This part closes the front of a mower's electrics bay, so that clippings and damp stay out while cables pass through.

Positions are x from the centre line and z from the ground.

- It stands on a steel shelf at z 340 and is welded there. Up to z 346 it fits between side plates whose inner faces are at x ±295.5.
- The roof above is 1.5 mm thick. Its outer face is level at z 480 out to x ±210, rises to 515 at ±267, and runs level to the walls at ±298.5, where 1.5 mm flanges hang down inside to z 483. Below them the seal meets the walls themselves.
- A push-on hollow seal fills the joint to the removable roof. It grips 8 mm of edge and needs a 5 mm gap.
- Cable glands: M20 at (±262, 400); M25 at (−203, 400); M12 at (−163, 400), (−130, 400), (−103, 368), (−33, 368), (−11, 368) and (19, 368).
- Loads are only seal pressure and cable pull.
- Yearly need: 300.

Nothing here needs strength, so a flat plate will do: 1.5 mm DC01, laser-cut in one pass with no bends. That is thin enough for a push-on seal and thick enough to weld to the shelf.

The outline follows the roof's outer face at 6.5 mm, which is the roof's own 1.5 mm plus the 5 mm the seal wants. Its corners are rounded to 3 mm only to take off the points: a seal that grips 8 mm deep cannot bend round so small a radius, so it is mitred at the six corners and glued there. Below z 346 the plate widens to 591 mm and fills the space between the side plates, where no seal runs.

From z 346 to 483 no flange lines the walls. A straight side edge at x ±292 would leave 298.5 − 292 = 6.5 mm there, 1.5 mm too wide, and damp could pass; one moved out by 1.5 mm all the way up would leave only 3.5 mm at the flange and pinch the seal. So each side edge steps with the flange: it stands at x ±293.5 below and ±292 above, and the gap is 298.5 − 293.5 = 5 mm at the wall and 297 − 292 = 5 mm at the flange. A slope from z 478 to 488 joins the two. It turns the seal by less than 9°, which needs no mitre, and keeps the gap between 4.25 and 5.75 mm where the seal crosses the flange's end.

The nine gland holes are 0.3 mm over their threads: 12.3, 20.3 and 25.3 mm. The outermost holes have their centres 31.5 mm from the side edges, which leaves room for an M20 gland's body beside the 8 mm that the seal grips.

The model, in OpenSCAD:

```openscad
// Bulkhead, drawn flat: y here is the height z from the ground, and z = 0 is the middle of the sheet.

$fn = 96;

SKIN = 1.5;
PLATE = 3;
HALF = 300;
WALL_X = HALF - SKIN;
RAIL_Z = 515;
RAIL_X = 267;
TROUGH_Z = 480;
TROUGH_X = 210;
INNER_X = WALL_X - PLATE;
SHELF_Z = 340;
BOX_FLOOR_Z = 195;
PLATE_TOP_Z = 346;
LEAD_Z = 368;
POWER_Z = 400;
SEAL_GAP = 5;
FLANGE_Z = RAIL_Z - 32;  // the lower end of the roof's flanges
SLOPE_H = 10;
GLANDS = [  // x, z, diameter
    [-262, POWER_Z, 20],  // minus
    [-203, POWER_Z, 25],  // blade phases
    [-163, POWER_Z, 12],  // blade sensors
    [-130, POWER_Z, 12],  // blade brake
    [-103, LEAD_Z, 12],   // charge
    [-33, LEAD_Z, 12],    // right actuator
    [-11, LEAD_Z, 12],    // lamp
    [19, LEAD_Z, 12],     // left actuator
    [262, POWER_Z, 20],   // plus
];
RAIL = [[WALL_X, RAIL_Z], [RAIL_X, RAIL_Z], [TROUGH_X, TROUGH_Z]];

// Rounds the outer and inner corners of a profile
module rounded(r) {
    offset(r = r) offset(delta = -r)
        offset(r = -r) offset(delta = r)
            children();
}

// The body's cross section above the side plates, inset from the roof's outer face
module under_roof(inset) {
    half = concat([[WALL_X, BOX_FLOOR_Z]], RAIL);
    intersection() {
        rounded(3)
            offset(delta = -inset)
                polygon(concat(half, [for (i = [len(half) - 1 : -1 : 0]) [-half[i][0], half[i][1]]]));
        translate([-HALF, PLATE_TOP_Z])
            square([2 * HALF, RAIL_Z - PLATE_TOP_Z]);
    }
}

// Below the roof's flanges the seal meets the bare walls, so the side edges step out by a skin
module side() {
    low = FLANGE_Z - SLOPE_H / 2;
    high = FLANGE_Z + SLOPE_H / 2;
    polygon([
        [RAIL_X, PLATE_TOP_Z],
        [WALL_X - SEAL_GAP, PLATE_TOP_Z],
        [WALL_X - SEAL_GAP, low],
        [WALL_X - SKIN - SEAL_GAP, high],
        [RAIL_X, high],
    ]);
}

module bulkhead() {
    linear_extrude(height = SKIN, center = true)
        difference() {
            union() {
                under_roof(SKIN + SEAL_GAP);
                side();
                mirror([1, 0]) side();
                translate([-INNER_X, SHELF_Z])
                    square([2 * INNER_X, PLATE_TOP_Z - SHELF_Z]);
            }
            for (g = GLANDS)
                translate([g[0], g[1]])
                    circle(r = g[2] / 2 + 0.15);
        }
}

bulkhead();
```
